A flat strain-wave reducer sits in a recess in the side of a robot's wrist fork. This part closes the recess and carries the outer end of the reducer's input shaft, which a belt pulley drives.

Measured inward from the fork's side face:
1. Recess Ø84.4. The reducer's flange lies 8 mm down, with a rim of Ø66 standing 2 mm up from it.
2. Twelve M3 screws on Ø76, one of them on each diagonal, go through the flange into the fork.
3. The shaft's bearing is 10 × 19 × 5, flush with the side face. The shaft has a collar of Ø12.8 behind it.
4. The pulley turns 1 mm outside the side face, so nothing may stand proud.
5. A cover is screwed on here by eight M4, on a radius of 32 mm, in pairs 7.5° either side of each diagonal.

The belt pulls with up to 150 N, 8 mm outside the face, at 4,700 rpm. 400 a year.

The shaft must run true to the reducer, so one piece should hold both. I turn it from 6061-T6 bar, then drill and tap it.

The plate is Ø84 and 8 mm thick, which brings it flush with the fork. A recess of Ø66, 2.1 mm deep, drops over the reducer's rim and centres the plate there, not in the looser hole of the fork. The bearing's seat, Ø18.99 and 5 mm deep, is turned to the same axis. The 0.01 mm of grip holds the ring without squeezing out its play. A Ø16.4 hole behind leaves a shoulder and lets the shaft's collar turn freely.

The M3 heads sink 3.5 mm into counterbores, so the cover lies flat over them and the belt runs clear. The long screws clamp plate and reducer flange together to the fork. The eight M4 threads go right through, with about 6 mm of metal left above the recess. They also cut up to 1 mm into the recess's wall, which must be deburred there so that it still slides over the rim.

The model, in build123d:

```python
"""Input plate. z counts outward from the wrist's centre: the reducer's flange lies at 50, the fork's side face at 58."""

import math
from functools import cache
from typing import NamedTuple
from build123d import *

LEAD_IN = 0.8
FORK_HALF = 58
KIDNEY_R = 32
KIDNEY_ANGLES = (45, 135, 225, 315)
SEAT_GRIP = 0.0005  # an aluminium seat is this share under its outer ring, 0.02 at most (N7), and grips until it is some 45 K warmer
FLAT_BODY = 66
FLAT_FLANGE = 84
FLAT_CIRCLE = 76
A5_SEAT = 50
NOTCH_FLOOR = 0.1
PITCH = {3: 0.5, 4: 0.7, 5: 0.8, 6: 1, 8: 1.25, 10: 1.5, 12: 1.5, 14: 1.5, 16: 2, 40: 1.5}
CLEARANCE = {3: 3.4, 4: 4.5, 5: 5.5, 6: 6.6, 8: 9, 10: 11}
HEAD = {3: (5.5, 2.5), 4: (7, 3), 5: (8.5, 4), 6: (10, 5), 8: (13, 6), 10: (16, 8)}  # ISO 4762: diameter, key
WAYS = {"+X": (1, 0, 0), "-X": (-1, 0, 0), "+Y": (0, 1, 0), "-Y": (0, -1, 0), "+Z": (0, 0, 1), "-Z": (0, 0, -1)}
CUT = Mode.SUBTRACT


def facing(way, x=0, y=0, z=0, turn=0):
    """The plane through a point that looks along an axis, turned about it."""
    normal = Vector(WAYS[way])
    across = Vector(0, 1, 0) if "X" in way else Vector(1, 0, 0)
    return Plane((x, y, z), across.rotate(Axis((0, 0, 0), normal), turn), normal)


def polar(r, angle):
    return r * math.cos(math.radians(angle)), r * math.sin(math.radians(angle))


def ring(d, count, start=0):
    return [polar(d / 2, start + k * 360 / count) for k in range(count)]


def outline(points, plane=Plane.XY):
    """A face from corners (u, v); a third number rounds the corner, or chamfers it if it is negative."""
    spots, runs = [Vector(p[0], p[1]) for p in points], []
    for k, (p, spot) in enumerate(zip(points, spots)):
        size = p[2] if len(p) > 2 else 0
        a, b = (spots[k - 1] - spot).normalized(), (spots[(k + 1) % len(spots)] - spot).normalized()
        half = math.radians(a.get_angle(b)) / 2
        back = size / math.tan(half) if size > 0 else -size
        crown = spot + (a + b).normalized() * (size / math.sin(half) - size) if size > 0 else None
        runs.append((spot + a * back, crown, spot + b * back))
    edges = []
    for (start, crown, end), following in zip(runs, runs[1:] + runs[:1]):
        if (end - start).length > 1e-6:
            edges.append(Edge.make_line(start, end) if crown is None else Edge.make_three_point_arc(start, crown, end))
        if (following[0] - end).length > 1e-6:
            edges.append(Edge.make_line(end, following[0]))
    return Face(Wire(edges)).moved(plane.location)


def spin(points, plane=Plane.XY, mode=Mode.ADD):
    """Revolves the half section (radius, height) about the plane's normal."""
    revolve(outline(points, Plane(plane.origin, plane.x_dir, -plane.y_dir)), Axis(plane.origin, plane.z_dir), mode=mode)


def two_circles(r1, r2, length, hollow=0, plane=Plane.XY):
    """Two circles along u, joined by tangents or by arcs of radius hollow."""
    if hollow:
        u = ((r1 + hollow) ** 2 - (r2 + hollow) ** 2 + length**2) / (2 * length)
        centre = Vector(u, math.sqrt((r1 + hollow) ** 2 - u * u))
        a, b = centre.normalized(), (centre - Vector(length, 0)).normalized()
    else:
        a = b = Vector((r1 - r2) / length, math.sqrt(1 - ((r1 - r2) / length) ** 2))
    p, q = a * r1, Vector(length, 0) + b * r2
    top = Edge.make_three_point_arc(p, centre - (a + b).normalized() * hollow, q) if hollow else Edge.make_line(p, q)
    ends = [Edge.make_three_point_arc(s, tip, (s.X, -s.Y)) for s, tip in ((q, (length + r2, 0)), (p, (-r1, 0)))]
    return Face(Wire([top, ends[0], top.mirror(Plane.XZ), ends[1]])).moved(plane.location)


def held(d):
    """The seat of a bearing's outer ring in aluminium."""
    return d - min(round(SEAT_GRIP * d, 2), 0.02)


class Holes(NamedTuple):
    """Like holes that go down from a seat. kind: drill, tap, ream, flat (flat floor), seat (a fit with a lead-in), face (stock above the seat), groove (in a face), undercut (in a bore), slot (a face from one spot to the other) or notch (a V along the seat's x)."""
    seat: Plane
    spots: list
    d: float
    depth: float
    kind: str = "drill"
    through: bool = False
    cored: float = 0  # diameter that is open before the cut; of a groove, its inner one
    above: float = 0  # metal that stands above the seat
    point: float = 0.36  # of the drill, as a share of its radius


def tapped_depth(holes):
    """How deep the tap drill goes."""
    return holes.depth + (0 if holes.through else 3 * PITCH[holes.d])


def machine(cuts):
    """Cuts the holes, seats and faces of a table from the piece being built."""
    tools = []
    for h in cuts.values():
        r, top = h.d / 2, 0 if h.kind == "undercut" else h.above + 0.5
        if h.kind == "notch":
            half = h.depth + top
            vee = Solid.extrude_taper(two_circles(half, half, h.d, plane=Plane(origin=(-r, 0, top))), (0, 0, NOTCH_FLOOR / 2 - half), 45)
            tools += [vee.moved(h.seat.location * Pos(*spot)) for spot in h.spots]
            continue
        if h.kind == "slot":
            (start, _), (end, _) = h.spots
            tools.append(Solid.extrude(two_circles(r, r, end - start, plane=Plane(origin=(start, 0, 0))), (0, 0, top)).moved(h.seat.location))
            continue
        if h.kind == "tap" and not h.through:
            core = r - PITCH[h.d] / 2
            shape = [(r, top), (r, -h.depth), (core, -h.depth), (core, -tapped_depth(h)), (0, -tapped_depth(h) - h.point * core)]
        elif h.kind == "seat":
            lead = min(LEAD_IN, h.d / 50)
            shape = [(r + lead, top), (r + lead, 0), (r, -lead), (r, -h.depth), (0, -h.depth)]
        else:
            point = h.point * r if h.kind in ("drill", "ream") and not h.through else 0
            shape = [(r, top), (r, -h.depth), (0, -h.depth - point)]
        section = [(h.cored / 2, top), *shape[:2], (h.cored / 2, -h.depth)] if h.kind == "groove" else [(0, top), *shape]
        tool = Solid.revolve(outline(section, Plane.XZ), 360, Axis.Z)
        tools += [tool.moved(h.seat.location * Pos(*spot)) for spot in h.spots]
    if tools:
        add(tools, mode=CUT)


def turned(section, cuts=None, groove=()):
    """groove: the diameter of its floor, and its two sides."""
    with BuildPart() as piece:
        spin(section)
        if groove:
            floor, low, high = groove
            spin([(floor / 2, low), (floor, low), (floor, high), (floor / 2, high)], mode=CUT)
        machine(cuts or {})
    return piece.part


FLAT_SCREWS = ring(FLAT_CIRCLE, 12, 15)
KIDNEY_SCREWS = [polar(KIDNEY_R, a + b) for a in KIDNEY_ANGLES for b in (-7.5, 7.5)]


def sunk(seat, spots, screw, depth, thick):
    """Counterbored clearance holes."""
    return {"screw seats": Holes(seat, spots, HEAD[screw][0] + 0.5, depth, "flat"), "screws": Holes(seat.offset(-depth), spots, CLEARANCE[screw], thick - depth, through=True)}


PLATE_THICK, SUNK = FORK_HALF - A5_SEAT, 3.5
PLATE_SEAT = held(19) / 2
INPUT_PLATE_SECTION = [(8.2, A5_SEAT + 2.1), (FLAT_BODY / 2, A5_SEAT + 2.1), (FLAT_BODY / 2, A5_SEAT, -0.3), (FLAT_FLANGE / 2, A5_SEAT, -0.3), (FLAT_FLANGE / 2, FORK_HALF, -0.3), (PLATE_SEAT, FORK_HALF, -0.3), (PLATE_SEAT, FORK_HALF - 5), (8.2, FORK_HALF - 5)]
INPUT_PLATE_CUTS = {**sunk(facing("+Z", z=FORK_HALF), FLAT_SCREWS, 3, SUNK, PLATE_THICK), "cover screws": Holes(facing("+Z", z=FORK_HALF), KIDNEY_SCREWS, 4, PLATE_THICK, "tap", through=True)}


@cache
def make_input_plate():
    return turned(INPUT_PLATE_SECTION, INPUT_PLATE_CUTS)


result = make_input_plate()
```
